- Inner deck of a camera drone: carries flight board, camera mount and battery.
- Datum: midline (x), battery's front face (y, aft positive), battery's underside (z).
- Shell bosses for 2.2 mm screws: x ±6.5, y -79.5; x ±23.5, y -51 and -13, all with tops at z 5.4; x ±27, y 16, top at z -1.6.
- Flight board: 30.5 mm square hole pattern centred at y -45, underside at z 10.5.
- Four rubber dampers at x ±20.5, y -36 and -66: 5.5 mm necks, grooves for a 1.6 mm sheet with its underside at z 5.4.
- Camera mount below: three screws on a 15.7 mm radius round y -51, at 45°, 135° and 270° from +x, and plugs between them, all reached from above.
- Battery: 42 wide, 27 high, 114 long, slides in from the rear onto a plug that the flight board carries.
- Hard landing: battery 20 N, camera and mount 10 N.
- 40,000 a year.

One PC-ABS moulding does all three jobs, so board, camera mount and battery stay in line with each other. Its deck and floor are 1.6 mm thick, which is also what the damper grooves take.

The front deck is 56 mm wide. A window of 24.6 x 50 mm, with two round bays for the driver, opens the way to the camera's plugs and screws. It weakens the deck, so ribs 4.5 mm deep run under both long edges, just outside the dampers. Four posts, 3.5 mm high, lift the flight board clear.

Behind the deck the tray steps down to the battery's floor. The step is the stop that the pack slides against. It leans 4°, so the mould halves can shut along it without a slide. Rails 1.5 mm thick and 42.6 mm apart guide the pack over its front 71 mm. Ears beside them reach the last two screws. Coves of 0.6 to 0.8 mm guard the roots of ribs, stop, rails and ears against cracking. Some inside corners are still sharp: the feet of the four posts, and in plan the corners where the front tongue and the rails meet the deck and where the ears meet the rails. Before the mould is cut they need radii too: 0.3 mm at the posts, which stand only 0.4 mm from the window, and 0.8 mm at the rest.

CAD program (build123d, mm):

```python
"""Tray. Carries the flight board above, the gimbal's dampers below and the battery behind.

The origin is the aircraft's: the brief's datum lies at y = -20, z = 99.
"""

import math
from build123d import *

PILOT = 1.85
CLEAR = 2.5
BOSS = 5
COVE = 0.8  # radius of the inside corners between moulded walls
SHUT_OFF = 4  # lean of the faces on which the halves of a mould shut
TRAY_Z, CRADLE_Z, TRAY_T = 106, 99, 1.6
TRAY_W, TRAY_FRONT, TRAY_RIB = 56, -94, (1.2, 4.5)  # deck, and the ribs under its edges
CRADLE_END, CRADLE_RAIL = 51, 1.5  # end and thickness of the rails beside the battery
TRAY_SCREWS = [(6.5, -99.5, TRAY_Z), (23.5, -71, TRAY_Z), (23.5, -33, TRAY_Z), (27, -4, CRADLE_Z)]
FLIGHT_Y, FLIGHT_Z, FLIGHT_HOLES = -65, 109.5, 30.5  # the usual 30.5 square of flight boards
BATTERY_W = 42
BATTERY_Y = (-20, 94)
YAW_Y = -71
DAMPERS = (20.5, 15)
DAMPER_NECK = 5.5
BASE_SCREWS = [Vector(15.7, 0).rotate(Axis.Z, a) for a in (45, 135, 270)]


def turned(outline):
    """The solid of an outline (radius, z) about z."""
    return Solid.revolve(Face(Wire.make_polygon([(r, 0, z) for r, z in outline])), 360, Axis.Z)


def post(d, z0, z1, draft=0.7):
    """A round boss or core pin of diameter d at z0, which narrows toward z1."""
    return turned([(0, z0), (d / 2, z0), (d / 2 - abs(z1 - z0) * math.tan(math.radians(draft)), z1), (0, z1)])


def rounded(w, l, r, z=0):
    """A rectangle with round corners at a height."""
    outline = Wire.make_rect(w, l, Plane.XY.offset(z))
    return outline.fillet_2d(r, outline.vertices()) if r else outline


def block(w, l, z0, z1, r=0, draft=1):
    """A block of w by l at z0, which narrows toward z1."""
    less = abs(z1 - z0) * math.tan(math.radians(draft))
    return Solid.make_loft([rounded(w, l, r, z0), rounded(w - 2 * less, l - 2 * less, r and r - less, z1)], ruled=True)


def both(*spots):
    """Places in plan, on both sides."""
    return [(side * x, y) for x, y, *rest in spots for side in (1, -1)]


def damper_spots():
    return both((DAMPERS[0], YAW_Y + DAMPERS[1]), (DAMPERS[0], YAW_Y - DAMPERS[1]))


def tray_stop(z):
    """The front of the battery's stop at a height; it leans forward."""
    return BATTERY_Y[0] - TRAY_T + (CRADLE_Z + 2 - z) * math.tan(math.radians(SHUT_OFF))


def cradle():
    """The stop that drops from the tray's deck, and the floor and rails behind it."""
    half, low, under = BATTERY_W / 2 + 0.3, CRADLE_Z - TRAY_T, TRAY_Z - TRAY_T
    front, outside = tray_stop(TRAY_Z) - 3, half + CRADLE_RAIL
    with BuildPart() as room:
        for z, wide in ((CRADLE_Z, half), (TRAY_Z + 2, half + 0.15)):
            with BuildSketch(Plane.XY.offset(z)):
                with Locations((0, tray_stop(z) + TRAY_T)):
                    RectangleRounded(2 * wide, 2 * CRADLE_END, 2 * COVE, align=(Align.CENTER, Align.MIN))
        loft(ruled=True)
        fillet(room.edges().group_by(Axis.Z)[0], COVE)
    with BuildPart() as trough:
        with BuildSketch(Plane.YZ) as side:
            Polygon((front, under), (tray_stop(under), under), (tray_stop(low), low), (CRADLE_END, low), (CRADLE_END, TRAY_Z), (front, TRAY_Z), align=None)
            fillet(side.vertices().sort_by_distance((tray_stop(under), under))[0], COVE)
        extrude(amount=outside + 1, both=True)
        with BuildSketch(Plane.XZ.offset(-CRADLE_END)):
            Polygon((-outside, low), (outside, low), (outside, CRADLE_Z), (outside - 0.12, TRAY_Z), (0.12 - outside, TRAY_Z), (-outside, CRADLE_Z), align=None)
        extrude(amount=CRADLE_END - front, mode=Mode.INTERSECT)
        fillet(trough.edges().group_by(Axis.Z)[0].sort_by(Axis.Y)[:-1], CRADLE_RAIL)
        add(room.part, mode=Mode.SUBTRACT)
    return trough.part


step, under, outside = tray_stop(TRAY_Z), TRAY_Z - TRAY_T, BATTERY_W / 2 + 0.3 + CRADLE_RAIL
ear_x, ear_y, _ = TRAY_SCREWS[-1]
with BuildPart() as tray:
    with BuildSketch(Plane.XY.offset(TRAY_Z)):
        with Locations((0, (step + TRAY_FRONT) / 2)):
            RectangleRounded(TRAY_W, step - TRAY_FRONT, 3)
        with Locations((0, TRAY_SCREWS[0][1] + 3)):
            RectangleRounded(22, 15, 4)
        with Locations((0, YAW_Y + 6)):  # the gimbal's sockets and screws are reached through this window
            RectangleRounded(24.6, 50, 5, mode=Mode.SUBTRACT)
        with Locations((0, YAW_Y)):
            with Locations(BASE_SCREWS):
                Circle(2.4, mode=Mode.SUBTRACT)
        with Locations(damper_spots()):
            Circle(DAMPER_NECK / 2, mode=Mode.SUBTRACT)
    extrude(amount=-TRAY_T)
    with Locations(both(((TRAY_W - TRAY_RIB[0]) / 2, (step + TRAY_FRONT) / 2))):
        add(block(TRAY_RIB[0], step - TRAY_FRONT - 6, under, under - TRAY_RIB[1]))
    fillet([e for e in tray.edges().filter_by(Axis.Y) if abs(e.center().Z - under) < 0.01 and abs(abs(e.center().X) + TRAY_RIB[0] - TRAY_W / 2) < 0.01], TRAY_RIB[0] / 2)
    add(cradle())
    with BuildSketch(Plane.XY.offset(CRADLE_Z)):
        with Locations((0, ear_y)):
            SlotOverall(2 * ear_x + 9, 9)
    extrude(amount=-TRAY_T)
    with BuildSketch(Plane.XZ.offset(-ear_y)):  # coves at the roots of the ears
        with Locations(both((outside, CRADLE_Z))):
            Rectangle(2 * COVE, 2 * COVE)
        with Locations(both((outside + COVE, CRADLE_Z + COVE))):
            Circle(COVE, mode=Mode.SUBTRACT)
    extrude(amount=4.5, both=True)
    with BuildSketch(Plane.XY.offset(CRADLE_Z)):
        with Locations((0, -3), (0, 30)):
            RectangleRounded(26, 22, 5)
    extrude(amount=-TRAY_T, mode=Mode.SUBTRACT)
    with Locations((0, FLIGHT_Y)):
        with GridLocations(FLIGHT_HOLES, FLIGHT_HOLES, 2, 2):
            add(post(BOSS, FLIGHT_Z, TRAY_Z, -1))
            add(post(PILOT, FLIGHT_Z + 0.5, under, 0.5), mode=Mode.SUBTRACT)
    for x, y, z in TRAY_SCREWS:
        with Locations(both((x, y))):
            add(post(CLEAR + 0.2, z + 1, z - TRAY_T, 0), mode=Mode.SUBTRACT)

result = tray.part
```
